Close the front of a tape winding machine's gear housing and steady its axles' ends. Places are x/y in mm from the ring's axis, heights from the housing's face.

The housing's edge runs -7.5/78.5, 33.5/78.5, 49/49.5, 98.5/26, 88.5/-74.5, -13/-66. A 92.5 mm carrier spins in the middle; its arms pass 11.4 mm up. Three wheel axles have 3 mm tips, 3.5 high, at radius 49.96 and -31°, 20°, 53°. Two eccentrics' 3 mm tips, 9 high, at -3.68/-49.82 and 2.38/49.90, are set and locked from the front. Pressed-in 5 mm pinion axles, 3.5 high, stand at 26.9/-50.8 and 66.5/-11.7; 3 mm dowels, 4 high, at 88/17 and 15/-64; a magnetic switch, 4.8 high, at radius 50, 37°. The motor's 32.5 mm drive gear, over which the closed housing is fitted, turns at 54.2/-47.1; gear and shaft end 0.5 mm below the face. M4 threads: 65/27.5, 7/67, 6/-62, 62/-66.

A tilted ring thrusts on one wheel with an estimated 135 N, still to be tested. Grease stays in, lint out. 200 a year.

Five wheel axles, two pinion axles and two dowels must all find their holes at once. The cover is therefore milled from 6061 plate with every seat cut in one set-up from the back.

One dowel has a round hole and the other a slot, which takes up any error in their spacing. The three fixed wheel tips sit in reamed 3.02 mm seats, so they can hardly lean. The pinion axles are held by the housing already and get 5.1 mm holes, whose play keeps them from fighting the dowels.

The plate is 6.5 mm thick. The 4.5 mm deep seats stay closed in front and keep the grease in. The eccentrics' tips pass right through and leave 2.5 mm for a thin nut, 2.4 mm below the arms. The M4 screws are countersunk.

The 94 mm bore leaves 0.75 mm round the carrier, a narrow way for lint. The switch stands in a 5 mm deep pocket; aluminium does not disturb its magnet. A notch in the lower edge lets the cover be prised off.

The model, in CadQuery:

```python
"""Gear cover."""

import math
import cadquery as cq


def polar(r, angle, about=(0, 0)):
    return about[0] + r * math.cos(math.radians(angle)), about[1] + r * math.sin(math.radians(angle))


def heading(a, b):
    return math.degrees(math.atan2(b[1] - a[1], b[0] - a[0]))


CLEAR = {2.5: 2.9, 3: 3.4, 4: 4.5, 5: 5.5, 6: 6.6}
SUNK_HEAD = 2.24  # head diameter over thread diameter
SLIP = 0.02  # play of a locating fit
REAM_STOCK, REAM_SHORT = 0.2, 0.5  # a reamer's pilot hole is so much narrower and deeper
SEAM_EDGE = 0.3
UPPER_JAW = -7.5
LOWER_JAW = -13
HEAD_OUTLINE = [(LOWER_JAW, -66, 6), (88.5, -74.5, 15), (98.5, 26, 22), (49, 49.5, 25), (33.5, 78.5, 25), (UPPER_JAW, 78.5, 25)]
COVER_T = 6.5
HEAD_EDGE = 0.5
COVER_LIP_R = 1
GROOVE_R = 47
COVER_SCREWS = [(65, 27.5), (7, 67), (6, -62), (62, -66)]
COVER_DOWELS = [(88, 17), (15, -64)]
DOWEL_D = 3
DOWEL_SLOT_L, AXLE_PLAY, GEAR_RECESS = 4, 0.1, 1.5  # in the cover: the second dowel's slot, play round the pinion axles' tips, room over the drive gear
PRY_AT, PRY_D, PRY_DEPTH = (44, -72.5), 10, 1.5  # a notch under the cover's lower edge
MODULE = 1.25
RING_TEETH = 72
DRIVE_TEETH, PINION_TEETH = 24, (20, 36)
MOTOR_REACH, MOTOR_ANGLE = 71.8, -41  # at this distance the loop of four gears closes in phase
MOTOR_AT = polar(MOTOR_REACH, MOTOR_ANGLE)
BEARING_BORE = 5
COVER_SEAT = 4.5


def pitch_r(teeth):
    return MODULE * teeth / 2


def pinion_place(teeth, side):
    to_ring, to_motor = pitch_r(RING_TEETH + teeth), pitch_r(DRIVE_TEETH + teeth)
    spread = math.acos((to_ring**2 + MOTOR_REACH**2 - to_motor**2) / (2 * to_ring * MOTOR_REACH))
    return polar(to_ring, MOTOR_ANGLE + side * math.degrees(spread))


PINIONS = [pinion_place(teeth, side) for teeth, side in zip(PINION_TEETH, (-1, 1))]
PILOT_D = 34
VEE_R = 44
RING_PLAY = 0.02
WHEEL_VEE_R = 5.94
WHEELS = [polar(VEE_R + RING_PLAY + WHEEL_VEE_R, a) for a in (-94, -31, 20, 53, 87.5)]  # the drive gear passes the second as the head goes on
FIXED_WHEELS = WHEELS[1:-1]
END_WHEELS = [WHEELS[0], WHEELS[-1]]
THROW = 0.2
END_SEATS = [polar(THROW, heading((0, 0), at) - 90, at) for at in END_WHEELS]  # the eccentrics stand at mid-travel
TIP_SEAT = DOWEL_D + SLIP
HOME_ANGLE = 37
HALL_R = 50
HALL_SLOT = (10, 4)
HALL_POCKET = 5


def bore(places, d, depth):
    """Cylinders that rise from the cover's underside."""
    return cq.Workplane("XY").pushPoints(places).circle(d / 2).extrude(depth)


def ream_blind(places, d, depth):
    return bore(places, d, depth).union(bore(places, round(d - REAM_STOCK, 1), depth + REAM_SHORT))


def head_plate(bore_r, lip_r, thickness):
    """The head's outline, open to the ring, with its corners rounded."""
    lower_tip = (LOWER_JAW, -math.sqrt(bore_r**2 - LOWER_JAW**2))
    upper_tip = (UPPER_JAW, math.sqrt(bore_r**2 - UPPER_JAW**2))
    plate = (
        cq.Workplane("XY")
        .polyline([lower_tip, *[(x, y) for x, y, r in HEAD_OUTLINE], upper_tip])
        .threePointArc((bore_r, 0), lower_tip)
        .close()
        .extrude(thickness)
    )
    for x, y, r in [*HEAD_OUTLINE, (*lower_tip, lip_r), (*upper_tip, lip_r)]:
        plate = plate.edges(cq.selectors.NearestToPointSelector((x, y, thickness / 2))).fillet(r)
    return plate


hall_pocket = (
    cq.Workplane("XY")
    .pushPoints([polar(HALL_R + 0.5, HOME_ANGLE)])
    .slot2D(*HALL_SLOT, HOME_ANGLE + 90)
    .extrude(HALL_POCKET)
)
dowel_slot = (
    cq.Workplane("XY")
    .pushPoints([COVER_DOWELS[1]])
    .slot2D(DOWEL_SLOT_L, DOWEL_D + SLIP, heading(*COVER_DOWELS))
    .extrude(COVER_SEAT)
)

cover = (
    head_plate(GROOVE_R, COVER_LIP_R, COVER_T)
    .faces(">Z").edges().chamfer(HEAD_EDGE)
    .faces("<Z").edges().chamfer(SEAM_EDGE)
)
# clearance holes for ISO 10642 screws
cover = (
    cover.faces(">Z")
    .workplane(origin=(0, 0, COVER_T))
    .pushPoints(COVER_SCREWS)
    .cskHole(CLEAR[4], SUNK_HEAD * 4, 90)
)
# a hole and a slot locate it on the dowels; it holds the guide wheels' axles in reamed seats, and the pinions' with play
cover = (
    cover.cut(ream_blind([COVER_DOWELS[0]], DOWEL_D + SLIP, COVER_SEAT))
    .cut(dowel_slot)
    .cut(ream_blind(FIXED_WHEELS, TIP_SEAT, COVER_SEAT))
    .cut(bore(END_SEATS, TIP_SEAT, COVER_T))
    .cut(bore(PINIONS, BEARING_BORE + AXLE_PLAY, COVER_SEAT))
)
# room for the Hall switch and the motor's shaft and gear, and a notch to prise it off
cover = (
    cover.cut(hall_pocket)
    .cut(bore([MOTOR_AT], PILOT_D, GEAR_RECESS))
    .cut(bore([PRY_AT], PRY_D, PRY_DEPTH))
)

result = cover
```
